The wrist of our robot arm is a cast tube, 105 mm across, that bends through a right angle. The outside of the bend is cut away on a flat at 45°, 3 mm outside the point where the tube's axes cross, so that a technician can reach the drive boards and plugs. Your cover closes it and should carry the round of both legs on, because people work beside the arm. The flat's outline is about 142 by 102 mm, and its opening is an ellipse of 118 by 77 mm. The rim between has room for M3 threads 7 mm deep. A foam gasket, 1.5 mm thick, lies on it and seals when squeezed to 1 mm, no further. Expect coolant splashes, knocks, and frequent opening for service. Wires loop up through the opening. 300 a year.

A doubly curved cover with sunk screws suits injection moulding, even at 300 a year, because wells and feet come out finished. PC-ABS takes knocks, and paint matches it to the casting.

The shell is 2.5 mm thick at its sides, thickens gradually to 3.4 mm at the crown of the bend, and stands about 53 mm high. It lies above the bend's widest line, so its sides lean inward and leave the mould. It stands 1.2 mm proud of the casting, which hides small mismatches between the two.

Eight M3 screws with button heads (ISO 7380, 1.65 mm high) sit in 7 mm wells with 2 mm floors. All the heads stay below the skin, the two at the long ends by about 1 mm, because the skin falls at 45° there. Cap heads, 3 mm high, would stick out of it at those two by about 0.6 mm, where a hand or sleeve can catch. The screws take a 2 mm key. A 1 mm foot under each rests on the casting and sets the gasket's squeeze, as long as the screw is tightened to no more than 0.3 N m. That presses about 500 N on the foot's 15.5 mm², or 32 MPa. The 1.2 N m that an M3 usually gets would make it about 130 MPa and crush the foot, since PC-ABS yields at about 55 MPa.

The wells run out on steep sides, so their mouths are rounded by 0.4 mm. The two middle ones are tied to the wall. The gate is on a post inside, over the opening, where its mark doesn't show.

CAD program (CadQuery, mm):

```python
"""Wrist dome. z = 0 is its rim, 1 mm above the casting's flat, and z points outward; the feet reach the flat at z = -1."""

from math import cos, copysign, pi, radians, sin, tan
import cadquery as cq

DRAFT = 1.1
WRIST_D = 105
WRIST_THROAT = 12
WRIST_HEEL = 46
DOME_SEAT = 3  # from the wrist point
COVER_WALL = 2.5
GASKET_GAP = 1
STOP_D = 5.6  # a foot under each screw sets that gap
WELL_D, WELL_FLOOR = 7, 2  # pocket of each cover screw, here with a button head: a cap head would stand out of the skin at the two long ends
DOME_PROUD = 1.2
WELL_LIP = 0.4  # rounds the mouths of the dome's wells, which run out on its steep sides
WELL_TIE = 6  # joins its two middle wells to the wall
CLEAR = {2: 2.4, 2.5: 2.9, 3: 3.4, 4: 4.5, 5: 5.5, 6: 6.6, 8: 9, 10: 11}


def slope(angle):
    return tan(radians(angle))


WRIST_SEAT = cq.Workplane(cq.Plane((0, 0, 0), (1, 0, -1), (1, 0, 1))).workplane(offset=DOME_SEAT)
DOME_SCREWS = [(s * 65, 0) for s in (1, -1)] + [(x, s * y) for x, y in ((0, 44.5), (43, 33), (-43, 33)) for s in (1, -1)]
GATE_D = 3.5
GATES = {"dome": (48, 0)}


def wrist_knee(inset=0):
    """The bend between the two legs: half rounds spanned between the throat's curve and the heel's."""
    r, corner = WRIST_D / 2 - inset, WRIST_D / 2 + WRIST_THROAT

    def bend(at, steps):
        points = [(at - d, at) for d in steps] + [(at, at - d) for d in steps[::-1]]
        curve = cq.Edge.makeBezier([cq.Vector(x, 0, z) for x, z in points])
        return curve.positions([i / 40 for i in range(41)], mode="parameter")

    throat = bend(-r, [(corner - r) * k for k in (1, 0.7, 0.4)])
    heel = bend(r, [corner + r, WRIST_HEEL, 8])
    turns = [pi * i / 40 for i in range(41)]
    sides = [
        cq.Face.makeSplineApprox(
            [
                [(a + b) * 0.5 + (a - b) * (0.5 * cos(t)) + cq.Vector(0, y * sin(t), 0) for t in turns]
                for a, b in zip(throat, heel)
            ],
            tol=1e-3,
            minDeg=3,
            maxDeg=8,
        )
        for y in (r, -r)
    ]
    ends = [
        cq.Face.makeFromWires(cq.Wire.assembleEdges([cq.Workplane(obj=side).edges(end).val() for side in sides]))
        for end in ("<X", "<Z")
    ]
    return cq.Solid.makeSolid(cq.Shell.makeShell(sides + ends))


def drafted(spots, d, height, z=0):
    """Round columns that widen upward."""
    cone = cq.Solid.makeCone(d / 2, d / 2 + height * slope(DRAFT), height, cq.Vector(0, 0, z))
    return cq.Workplane("XY").pushPoints(spots).eachpoint(lambda loc: cone.moved(loc))


def shell_cover(outside, inside, screws, gate, height):
    """Hollows a cover, and sinks a drafted well for each screw, whose foot stands on the seat."""
    hollow = inside.cut(drafted(screws, WELL_D + 3, height)).cut(drafted([gate], GATE_D, height))
    room = max(hollow.solids().vals(), key=lambda s: s.Volume())
    spots = cq.Workplane("XY").pushPoints(screws)
    return (
        outside.cut(cq.Workplane(obj=room))
        .union(cq.Workplane("XY").pushPoints([gate]).circle(GATE_D / 2).extrude(-GASKET_GAP))
        .union(spots.circle(STOP_D / 2).extrude(-GASKET_GAP))
        .cut(cq.Workplane("XY").pushPoints(screws).circle(CLEAR[3] / 2).extrude(WELL_FLOOR, both=True))
        .cut(drafted(screws, WELL_D, height, WELL_FLOOR))
    )


def dome_crown(inset=0):
    seat = WRIST_SEAT.workplane(offset=GASKET_GAP).plane
    knee = seat.toLocalCoords(wrist_knee(inset - DOME_PROUD))
    above = cq.Workplane("XY").box(2 * WRIST_D, 2 * WRIST_D, WRIST_D, centered=(True, True, False))
    return cq.Workplane(obj=knee).intersect(above)


room = dome_crown(COVER_WALL)
tie_h = WRIST_D / 4
tie_grow = 2 * tie_h * slope(DRAFT)
for x, y in DOME_SCREWS:
    if x == 0:
        room = room.cut(
            cq.Workplane("XY", origin=(0, y + copysign(WELL_D / 2, y), 0))
            .rect(WELL_TIE, WELL_D)
            .workplane(offset=tie_h)
            .rect(WELL_TIE + tie_grow, WELL_D + tie_grow)
            .loft()
        )

dome = shell_cover(dome_crown(), room, DOME_SCREWS, GATES["dome"], WRIST_D / 2)
skin = sorted(dome.faces().vals(), key=lambda f: f.Area())[-2:]
skin_edges = [e for f in skin for e in f.Edges()]
mouths = [e for e in dome.faces("%CONE").edges().vals() if any(e.isSame(s) for s in skin_edges)]
dome = dome.newObject(mouths).fillet(WELL_LIP)

result = dome
```
